A potentiometer reads the roll angle of a camera mount. Its body rides on its own spindle, so that run-out does not load it, and something must keep the body from turning. That is this arm.

From the spindle's axis: the potentiometer has a 22 mm round body and an M10 bush, 8 mm long, with a nut 2 mm thick and 13 mm across flats. An upright link with a ball end passes 16.5 mm to the side. The ball end has a 3 mm bore and an eye 9 mm across, and lies on the nut's side. Its M3 screw has a 5.5 mm head on the body's side.

Allow 0.05 N m for spindle friction and the pull of the lead. Use is outdoors and dry. One per aircraft, 500 a year.

At 16.5 mm, 0.05 N m is only 3 N on the link, so a flat 2 mm plate is ample. I rout it from phenolic laminate, which needs no tool.

A 10.2 mm hole drops over the bush, and the potentiometer's own nut clamps the plate against the body. The eye round it has a 9 mm radius, leaving 3.9 mm of material beside the hole. Straight flanks run tangent to a 4.5 mm radius round the 3.2 mm screw hole.

The given reach leaves room on both faces: the screw's head passes the potentiometer's body by 2.75 mm, and the ball's eye passes the corners of the nut by about 4.5 mm. The plate uses 2 mm of the 8 mm bush and the nut another 2 mm.

The part in build123d (millimetres):

```python
"""Sensor arm. A lever under the roll potentiometer's nut; the link takes its end, so the body floats on its spindle and cannot turn."""

import math
from build123d import *

PLATE_T = 2
M3_HOLE = 3.2
HOLE_RIM = 4.5  # from a screw hole to a plate's edge
CLAMP_SCREW = 16.5  # from the spindle's axis to the link's screw
POT_D = 22
POT_BUSH = 10


def polar(radius, angle):
    return radius * math.cos(math.radians(angle)), radius * math.sin(math.radians(angle))


def plate(outline, holes, windows=(), thickness=PLATE_T):
    """A flat plate with M3 clearance holes and windows."""
    with BuildPart() as part:
        with BuildSketch():
            add(outline)
            for window in windows:
                add(window, mode=Mode.SUBTRACT)
            if holes:
                with Locations(*holes):
                    Circle(M3_HOLE / 2, mode=Mode.SUBTRACT)
        extrude(amount=thickness)
    return part.part


eye, reach = POT_D / 2 - 2, CLAMP_SCREW
touch = math.degrees(math.acos((eye - HOLE_RIM) / reach))
(a, b), (c, d) = polar(eye, touch), polar(HOLE_RIM, touch)
with BuildSketch() as outline:
    with BuildLine():
        ThreePointArc((a, b), (-eye, 0), (a, -b))
        Line((a, -b), (reach + c, -d))
        ThreePointArc((reach + c, -d), (reach + HOLE_RIM, 0), (reach + c, d))
        Line((reach + c, d), (a, b))
    make_face()

result = plate(outline.sketch, [(reach, 0)], [Circle(POT_BUSH / 2 + 0.1)])
```
